- The outer half of a folding drone arm, from the hinge to the motor's mount.
- Datum: the tube's end at the hinge.
- Hinge socket: 30.1 mm bore, covering the first 32 mm.
- Motor mount: 30.05 mm bore, covering the last 38 mm. The two sockets' floors are 214 mm apart.
- Rivets of 3.2 mm enter at 14 mm (top), 23 mm (the hinge's pivot side) and 192 mm (the opposite side).
- Inside run the motor's leads in a 9 mm sleeve, coiled to 19 mm across.
- Load: 82 N upward at 258 mm, with vibration.
- Every gram counts, since the aircraft is at its mass limit.
- Sun, dust and spray. 1,200 a year.

A bending load and a bundle of leads both ask for a wide, thin tube. I take stock 30 × 1 mm tube in 6061 and saw it to 214 mm, so that it meets both socket floors. Its 28 mm bore gives the 19 mm coil of leads room to widen as the arm opens.

Bending is highest where the tube leaves the hinge socket: 82 N × 226 mm = 18.5 N m. With a section modulus of 639 mm³ that is 29 MPa, against 276 at yield. The margin is large, but a thinner wall would dent in handling and give the rivets less to hold.

Three 3.4 mm holes are drilled in a jig, each through one wall only. All three lie inside the sockets, where the neighbour's wall backs the tube. Anodising protects it from the spray. There is no other machining, so the tube itself costs little.

The part in CadQuery (millimetres):

```python
"""Outer tube, along z from its end at the hinge; -x is the arm's top, +y the hinge's pivot side."""

import cadquery as cq

PX = (1, 0, 0)
PY = (0, 1, 0)
NY = (0, -1, 0)
CLEAR = {3: 3.4, 4: 4.5}
LEAD_IN = 0.5
TUBE_D, TUBE_WALL = 30, 1
SOCKET_FLOOR = 13
TOP_RIVET = 27
SIDE_RIVET = 36
OUTER_ARM = 271
MOUNT_FLOOR = -44
MOUNT_RIVET_X = -66

OUTER_LONG = OUTER_ARM + MOUNT_FLOOR - SOCKET_FLOOR


def pin_hole(z, along):
    at = (-along[0] * TUBE_D / 2, -along[1] * TUBE_D / 2, z)
    return (
        cq.Workplane(cq.Plane(origin=at, xDir=(0, 0, 1), normal=along))
        .workplane(offset=-LEAD_IN)
        .circle(CLEAR[3] / 2)
        .extrude(3 + LEAD_IN)
    )


OUTER_TUBE_HOLES = [
    pin_hole(TOP_RIVET - SOCKET_FLOOR, PX),
    pin_hole(SIDE_RIVET - SOCKET_FLOOR, NY),
    pin_hole(OUTER_ARM + MOUNT_RIVET_X - SOCKET_FLOOR, PY),
]
bore = TUBE_D - 2 * TUBE_WALL

result = cq.Workplane("XY").circle(TUBE_D / 2).circle(bore / 2).extrude(OUTER_LONG)
for hole in OUTER_TUBE_HOLES:
    result = result.cut(hole)
```
